Two small servo motors in a robot's forearm drive belts, one on each side. Each motor needs a carrier that lets its belt be fitted and tensioned.

- Motor: 30 mm pilot 2.5 mm high, four M4 screws on a 46 mm circle at 45°. The screws pass the motor's flange and reach 4 mm beyond it.
- Forearm: four M4 tapped holes at (±19, ±37) mm from the motor's working position, x pointing along the belt to the driven pulley.
- Pocket: 70 × 89 mm with corners of 7 mm radius, its middle at x = +2.
- From the working position the motor must move 6 mm towards the driven pulley and 2 mm away.
- A spring gauge must be able to pull the carrier while it is being clamped.
- Belt pull on the shaft up to 150 N.
- The two sides are mirror images.
- 800 a year.

This is flat work with a few threads. I laser-cut it from 4 mm S235, drill and tap it, and zinc plate it. Four millimetres takes the 2.5 mm pilot and gives the M4 screws their full 4 mm of thread in steel.

The outline is 60 × 86 mm. With 8 mm of travel it needs 68 mm of the 70 mm pocket. Four slots 4.5 mm wide give that travel. Their middles lie 2 mm back from the tapped holes, so the plate moves 6 mm one way and 2 mm the other.

A 5 mm hole at the end away from the driven pulley takes the spring gauge. It lies on the centre line, so the pull does not skew the plate.

Friction holds the setting: four M4 at 3 kN give 4 × 3,000 × 0.15 = 1.8 kN against 150 N. The plate is symmetrical about the belt's line, so one part serves both sides.

CAD program (build123d, mm):

```python
"""Wrist motor plate."""

import math
from typing import NamedTuple
from build123d import *

PITCH = {3: 0.5, 4: 0.7, 5: 0.8, 6: 1, 8: 1.25, 10: 1.5, 12: 1.75}
TAP_DRILL = {3: 2.5, 4: 3.3, 5: 4.2, 6: 5, 8: 6.8, 10: 8.5, 12: 10.2}
CLEAR = {3: 3.4, 4: 4.5, 5: 5.5, 6: 6.6, 8: 9, 10: 11, 12: 13.5}
DRILL_POINT, JIG_POINT = 140, 118  # on the machining centre and on the drill press
FLIP = Rot(180, 0, 0)


def polar(radius, angle, about=(0, 0)):
    return about[0] + radius * math.cos(math.radians(angle)), about[1] + radius * math.sin(math.radians(angle))


def ring(circle, count, start=0):
    return [polar(circle / 2, start + k * 360 / count) for k in range(count)]


def corners(x, y, about=(0, 0)):
    return [(about[0] + i * x, about[1] + j * y) for i, j in ((1, 1), (-1, 1), (-1, -1), (1, -1))]


def rise(run, angle):
    return run * math.tan(math.radians(angle))


class Holes(NamedTuple):
    """A set of like holes that enter a plane. kind: "drilled", "tapped" or "reamed". sink: diameter and depth of a counterbore."""
    plane: Plane
    points: list
    d: float
    depth: float
    kind: str = "drilled"
    through: bool = False
    sink: tuple = None
    pitch: float = None
    point: float = DRILL_POINT

    @property
    def lead(self):
        return self.pitch or PITCH[self.d]

    @property
    def drill(self):
        if self.kind == "tapped":
            return self.d - self.pitch if self.pitch else TAP_DRILL[self.d]
        return self.d - 0.2 if self.kind == "reamed" else self.d

    @property
    def drill_depth(self):
        if self.through or self.kind == "drilled":
            return self.depth
        return self.depth + (3 * self.lead if self.kind == "tapped" else 0.5 if self.point == JIG_POINT else 1.5)

    def places(self, lift=0):
        """Where a screw's head bears in each hole."""
        return [self.plane.location * Pos(x, y, lift - (self.sink[1] if self.sink else 0)) for x, y in self.points]

    def exits(self):
        """The same for screws that go in from the far end."""
        return [self.plane.location * Pos(x, y, -self.depth) * FLIP for x, y in self.points]


def turned(profile):
    """The half section (radius, z) of a round piece, to be revolved about Z. A third number is a chamfer on that corner."""
    points = []
    for before, corner, after in zip(profile[-1:] + profile[:-1], profile, profile[1:] + profile[:1]):
        here = Vector(corner[:2])
        points += [here + (Vector(other[:2]) - here).normalized() * corner[2] for other in (before, after)] if len(corner) > 2 else [here]
    return Face(Wire.make_polygon([(p.X, 0, p.Y) for p in points]))


def drill(*sets):
    """Cuts sets of holes in the part being built. A blind hole ends in the drill's point."""
    for holes in sets:
        r, core, deep = holes.d / 2, holes.drill / 2, holes.drill_depth
        top, sunk = (holes.sink[0] / 2, holes.sink[1]) if holes.sink else (r, 0)
        wall = [(top, 0), (top, -sunk), (r, -sunk)] if holes.sink else [(r, 0)]
        if holes.through:
            foot = [(r, -deep), (0, -deep)]
        else:
            foot = [(r, -holes.depth), (core, -holes.depth)] * (core < r) + [(core, -deep), (0, -deep - rise(core, 90 - holes.point / 2))]
        tool = Solid.revolve(turned([(0, 0), *wall, *foot]), 360, Axis.Z)
        add([holes.plane.location * Pos(x, y) * tool for x, y in holes.points], mode=Mode.SUBTRACT)


class Motor(NamedTuple):
    """An AC servo motor with brake and absolute encoder: flange on z = 0, body above it, shaft below."""
    name: str
    grams: int
    frame: float
    corner: float  # flange's corners from the axis
    flange: float
    length: float  # to the end of the brake
    cap: tuple  # diameter and length of the encoder's cap
    pilot: tuple
    circle: float
    screw: int
    shaft: tuple
    key: int  # its length; without a key the shaft has two flats
    plug: float
    outlet: tuple  # the way in which the leads leave the plugs
    oil_seal: tuple = None  # outside and width of a lip seal in the pilot
    flutes: tuple = None  # between the ribs of each side: count, pitch, width, depth

    @property
    def holes(self):
        return ring(self.circle, 4, 45)

    @property
    def waist(self):  # the body's corners stand back from the screws
        return self.circle / 2 - 0.8 * self.screw - 1

    @property
    def journal(self):
        return self.shaft[0] + 3

    @property
    def room(self):  # radius of the stator's back
        return 0.44 * self.frame

    @property
    def key_z(self):
        return 5 + self.key / 2 - self.shaft[1]

    @property
    def seal_z(self):
        return -self.pilot[1] / 2 - 0.3

    @property
    def sockets(self):  # power and brake, encoder
        aside = 0.14 * self.frame * self.outlet[2]
        return [Vector((self.frame + self.plug) / 2, way * aside, z * self.length) for way, z in ((1, 0.62), (-1, 0.9))]


WRIST_MOTOR = Motor("AC servo motor 40, 200 V 100 W, 0.32 N m, 6000 rpm, 24 V brake, 17 bit absolute encoder, with plugs", 650, 40, 27, 4, 82, (32, 14), (30, 2.5), 46, 4, (8, 25), 0, 9, (0, 1, 0))
MOTOR_PLATE = 4
SLACKEN, TIGHTEN = 6, 2  # a motor's travel from where its belt is taut; 5 lets the belt pass over the flanges
WRIST_PLATE = (60, 86, 6)
WRIST_PLATE_SCREW = (19, 37)
SLOT_MIDDLE, HOOK_HOLE = (SLACKEN - TIGHTEN) / 2, (-24, 0, 5)  # a spring gauge pulls the plate by this hole while its screws are tightened
WRIST_PLATE_TAPS = Holes(Plane.XY.offset(MOTOR_PLATE), WRIST_MOTOR.holes, 4, MOTOR_PLATE, "tapped", True)


def lift(z):
    return Pos(0, 0, z)


with BuildPart() as plate:
    with BuildSketch():
        RectangleRounded(*WRIST_PLATE)
        Circle(WRIST_MOTOR.pilot[0] / 2 + 0.1, mode=Mode.SUBTRACT)
        with Locations(corners(*WRIST_PLATE_SCREW, (-SLOT_MIDDLE, 0))):
            SlotCenterToCenter(SLACKEN + TIGHTEN, CLEAR[4], mode=Mode.SUBTRACT)
        with Locations(HOOK_HOLE[:2]):
            Circle(HOOK_HOLE[2] / 2, mode=Mode.SUBTRACT)
    extrude(amount=MOTOR_PLATE)
    drill(WRIST_PLATE_TAPS)

result = plate.part
```
